Two parallel beams, one above the other, form the bridge of a small gantry. The lower one is supported at its ends; the upper one is held by the lower one alone, at two places. Design the link for one place.

Datum is the midpoint between the beams, on their common back plane. Each beam is 40 mm high, with its centre 24.25 mm above or below the datum. Slots run along the backs, 15 mm either side of each beam's centre, and hold M4 square nuts 2.2 mm thick behind 1.6 mm lips.

A heavy pull at the tool tries to draw the upper beam away from the lower one, forwards or backwards, with up to 480 N at one link. The beams must stay in one plane. Dry workshop air; 600 links a year.

Both backs lie in one plane, so a flat plate keeps them there. It is milled from 6061-T6 flat bar and anodised black, 40 mm wide and 88.5 mm high, which covers both beams from edge to edge.

Four M4 clearance holes in one column, at ±9.25 and ±39.25 mm, meet the four slots. Each beam is held by two screws 30 mm apart, so neither can tilt against the plate.

The thickness is 6 mm. 480 N at the upper beam's centre acts 33.5 mm above the lower beam's top screw: 16 N m. The net section there, 35.5 x 6 mm, has a modulus of 213 mm³, which gives 75 MPa, under a third of the yield stress. With lip and nut, 6 + 1.6 + 2.2 = 9.8 mm also fits a 10 mm screw.

The model, in OpenSCAD:

```openscad
// Tie plate.

$fn = 96;

EDGE = 0.5;
CLEAR_M4 = 4.5;  // ISO 273 clearance hole
WIDTH = 40;
SLOTS = [-15, 15];
CARRIAGE_W = 48;
BEAM_PITCH = CARRIAGE_W + 0.5;
BACK_T = 6;
CORNER_R = 1.5;
TIE_HOLES = [for (s = [-1, 1], z = SLOTS) [0, s * BEAM_PITCH / 2 + z]];
eps = 0.01;

module outline(inset = 0) {
    offset(r = CORNER_R - inset)
        square([WIDTH - 2 * CORNER_R, BEAM_PITCH + WIDTH - 2 * CORNER_R], center = true);
}

// A plate with both rims chamfered.
module slab(thickness) {
    hull() {
        linear_extrude(thickness)
            outline(EDGE);
        translate([0, 0, EDGE])
            linear_extrude(thickness - 2 * EDGE)
                outline();
    }
}

difference() {
    slab(BACK_T);
    for (p = TIE_HOLES)
        translate([p[0], p[1], -eps])
            cylinder(d = CLEAR_M4, h = BACK_T + 2 * eps);
}
```
